In a two-finger gripper each finger is carried by a driven crank and guided by a plain link. Design the link.

- It joins a fixed 5.06 mm steel post in the palm to a 4.96 mm steel pivot in the finger, 30 mm apart.
- Both ends run in slots 6.6 mm wide. There is 5.5 mm of room round each pin's axis.
- The link swings through about 72° each time the hand opens, slowly and without lubrication.
- Gripping pulls on it with up to 550 N, when the motor is at its limit and the object is wide.
- Play at the pins shows up enlarged at the fingertips.
- Dust gets in.
- Two are needed for the one gripper built each year.

The slots set the thickness: 6 mm leaves 0.3 mm on each side, so the link guides the finger sideways without jamming on grit. Round ends of 4.7 mm radius stay inside the 5.5 mm of room, and straight sides join them.

Strength is no problem. Beside a hole (9.4 - 5.1) × 6 = 26 mm² remains, and 550 N puts 21 MPa on it. The holes matter more, because their wear becomes play at the fingertips. That speaks for metal over a print: 550 N on a 5 mm pin over 6 mm is 18 MPa, repeated dry and in dust.

I use 6061-T6, laser-cut and then drilled in a jig, so that both links have the same 30 mm between centres and the fingers move alike. The post's hole is 5.1 mm and the pivot's 5.0 mm, which leaves 0.04 mm on each. A 5.1 mm hole would leave 0.14 mm on the pivot, which is 0.1 mm too loose, since the fingertips enlarge that play. Both holes are drilled under size in the jig and reamed, because a drill alone doesn't hold so small a gap. The smaller hole doesn't go on the post, so the link can't be fitted the wrong way round. Tumbling takes off the edges, and anodising gives the surfaces a harder skin.

The model, in CadQuery:

```python
"""Rocker."""

import cadquery as cq

PLATE = 6
ROCKER_L = 30

result = (
    cq.Workplane("XY")
    .center(ROCKER_L / 2, 0)
    .slot2D(ROCKER_L + 2 * 4.7, 2 * 4.7)
    .extrude(PLATE)
    .cut(cq.Workplane("XY").circle(5.1 / 2).extrude(PLATE))  # reamed, for the palm's post
    .cut(cq.Workplane("XY").center(ROCKER_L, 0).circle(5.0 / 2).extrude(PLATE))  # reamed, for the finger's pivot
)
```
